On a clinic bench, this part holds a test cartridge level while a user touches a blood tube to an opening near the cartridge's front end. The cartridge is 74 × 40 × 15 mm with R5.5 corners, weighs 19 g, and must lie loose with under 2 mm of play, then be lifted straight up by its long sides with gloved finger and thumb. The tube, Ø3.3 × 61 mm, needs a place to lie; the whole may cover at most 150 × 90 mm of bench, may be wiped with ethanol or bleach, and is needed 250,000 times a year at very low cost.

Loads are tiny, so the shape is about fingers and plastic. I injection-mould it in PP, which stands ethanol and bleach, as a 1 mm shell open below with 2° draft.

The seat is 41.4 mm wide at the rim and 40.8 at its floor, which leaves 0.8 mm of play across. A wall stops the cartridge behind. The front stays open, with only two corner stops 1.5 mm high; they meet the cartridge's rounded corners and hold it against the push of the tube.

Beside the seat, R20 reliefs give finger and thumb room. Their floor is 5 mm above the bench and the seat's is 2, so 12 mm of the cartridge's side stands free. On the right, a trough of 6.5 mm radius and 4 mm depth takes the tube; on the left is a rimmed pocket. The base measures 130.2 × 76.7 mm.

The part in CadQuery (millimetres):

```python
"""Tray."""

import math

import cadquery as cq

ROOT_R = 0.4
TRAY_LEFT, TRAY_RIGHT, TRAY_W, TRAY_R = -63, 66.5, 76, 4.5
SEAT_W = 41.4
SEAT_END = 37.3
RELIEF_R, RIDGE, RIM = 20, 3.2, 4
TROUGH_X, TROUGH_R, LIP_R = 53, 6.5, 4
EDGE_R, RIDGE_R, POCKET_R, NOSE_R = 1.5, 0.5, 0.8, 1.6
TRAY_H, RELIEF_Z, FLOOR_Z, TROUGH_DEPTH = 10, 5, 2, 4  # heights
TRAY_WALL, TRAY_DRAFT = 1, 2
STOP_L, STOP_H = 3.5, 1.5  # low stops in the seat's front corners hold the cartridge against the tube


def prism(outline, grow, low, high, lean):
    """The outline, grown by grow, at height high, carried down to low; its sides lean out by that many degrees on the way."""
    spread = (high - low) * math.tan(math.radians(lean))
    foot = outline(cq.Workplane("XY", origin=(0, 0, low)), grow + spread)
    return outline(foot.workplane(offset=high - low), grow).loft(ruled=True)


def plan(wp, grow):
    """The tray's rounded rectangle."""
    x0, x1, y, r = TRAY_LEFT + TRAY_R, TRAY_RIGHT - TRAY_R, TRAY_W / 2 - TRAY_R, TRAY_R + grow
    return (
        wp.moveTo(x0, -y - r)
        .lineTo(x1, -y - r)
        .tangentArcPoint((x1 + r, -y), relative=False)
        .lineTo(x1 + r, y)
        .tangentArcPoint((x1, y + r), relative=False)
        .lineTo(x0, y + r)
        .tangentArcPoint((x0 - r, y), relative=False)
        .lineTo(x0 - r, -y)
        .tangentArcPoint((x0, -y - r), relative=False)
        .close()
    )


def reliefs(wp, grow):
    """Room for finger and thumb beside the cartridge."""
    side = SEAT_W / 2 + grow
    nose_y = math.sqrt((RELIEF_R + NOSE_R) ** 2 - NOSE_R**2)
    t = (RELIEF_R + grow) / (RELIEF_R + NOSE_R)
    x, y = SEAT_W / 2 + NOSE_R * t, nose_y * t  # where the nose meets the round
    return (
        wp.moveTo(side, TRAY_W)
        .lineTo(side, nose_y)
        .tangentArcPoint((x, y), relative=False)
        .tangentArcPoint((x, -y), relative=False)
        .tangentArcPoint((side, -nose_y), relative=False)
        .lineTo(side, -TRAY_W)
        .lineTo(-side, -TRAY_W)
        .lineTo(-side, -nose_y)
        .tangentArcPoint((-x, -y), relative=False)
        .tangentArcPoint((-x, y), relative=False)
        .tangentArcPoint((-side, nose_y), relative=False)
        .lineTo(-side, TRAY_W)
        .close()
    )


def seat(wp, grow):
    """The cartridge's seat."""
    end = TRAY_W if grow > 0 else SEAT_END + grow  # open at the front; the end stop is one solid wall
    return wp.moveTo(0, (end - TRAY_W) / 2).rect(SEAT_W + 2 * grow, end + TRAY_W)


def pocket(wp, grow):
    """The pocket behind the ridge, with rounded corners."""
    r = POCKET_R + grow
    x0, x1 = TRAY_LEFT + RIM + POCKET_R, -SEAT_W / 2 - RIDGE - POCKET_R
    y0 = TRAY_W / 2 - RIM - POCKET_R
    reach = RELIEF_R + RIDGE + POCKET_R
    y1 = math.sqrt(reach**2 - (RIDGE + POCKET_R) ** 2)
    t = (RELIEF_R + RIDGE - grow) / reach
    x, y = -SEAT_W / 2 - (RIDGE + POCKET_R) * t, y1 * t  # where the corner meets the ridge
    return (
        wp.moveTo(x0 - r, -y0)
        .lineTo(x0 - r, y0)
        .tangentArcPoint((x0, y0 + r), relative=False)
        .lineTo(x1, y0 + r)
        .tangentArcPoint((x1 + r, y0), relative=False)
        .lineTo(x1 + r, y1)
        .tangentArcPoint((x, y), relative=False)
        .tangentArcPoint((x, -y), relative=False)
        .tangentArcPoint((x1 + r, -y1), relative=False)
        .lineTo(x1 + r, -y0)
        .tangentArcPoint((x1, -y0 - r), relative=False)
        .lineTo(x0, -y0 - r)
        .tangentArcPoint((x0 - r, -y0), relative=False)
        .close()
    )


def stop(wp, grow):
    """The triangular stop in the seat's front right corner, its thin end rounded."""
    side, front, r = SEAT_W / 2 + grow, -TRAY_W / 2 - grow, ROOT_R + grow
    cx = SEAT_W / 2 - STOP_L + ROOT_R / math.tan(math.radians(22.5))
    cy = -TRAY_W / 2 + ROOT_R
    x, y = cx - r * math.sqrt(0.5), cy + r * math.sqrt(0.5)
    return (
        wp.moveTo(side, front)
        .lineTo(side, y + side - x)
        .lineTo(x, y)
        .tangentArcPoint((cx, front), relative=False)
        .close()
    )


def tray_form(inset):
    """The tray as a solid block, with every face but its base moved in by inset."""
    trough = (
        cq.Workplane("XZ", origin=(TROUGH_X, 0, TRAY_H - TROUGH_DEPTH + TROUGH_R))
        .circle(TROUGH_R + inset)
        .extrude(TRAY_W, both=True)
    )
    form = prism(plan, -inset, 0, TRAY_H - inset, TRAY_DRAFT).cut(trough)
    form = (
        form.edges("|Y")
        .filter(lambda e: abs(e.Center().x - TROUGH_X) < TROUGH_R + inset)
        .fillet(LIP_R - inset)
    )
    form = form.faces("<Y").edges(">Z").fillet(EDGE_R - inset)
    for outline, floor in (reliefs, RELIEF_Z), (seat, FLOOR_Z), (pocket, FLOOR_Z):
        recess = prism(outline, inset, floor - inset, TRAY_H, -TRAY_DRAFT)
        form = form.cut(recess.edges("<Z").fillet(ROOT_R + inset))
    crests = cq.selectors.BoxSelector(
        (TRAY_LEFT + RIM / 2, RIM - TRAY_W / 2, 0),
        (TROUGH_X - 2 * TROUGH_R, TRAY_W / 2 - RIM, TRAY_H + 1),
    )
    return form.faces(">Z").edges(crests).fillet(RIDGE_R)


tray = tray_form(0).cut(tray_form(TRAY_WALL))
corner = prism(stop, 0, FLOOR_Z, FLOOR_Z + STOP_H, TRAY_DRAFT)

result = tray.union(corner).union(corner.mirror("YZ"))
```
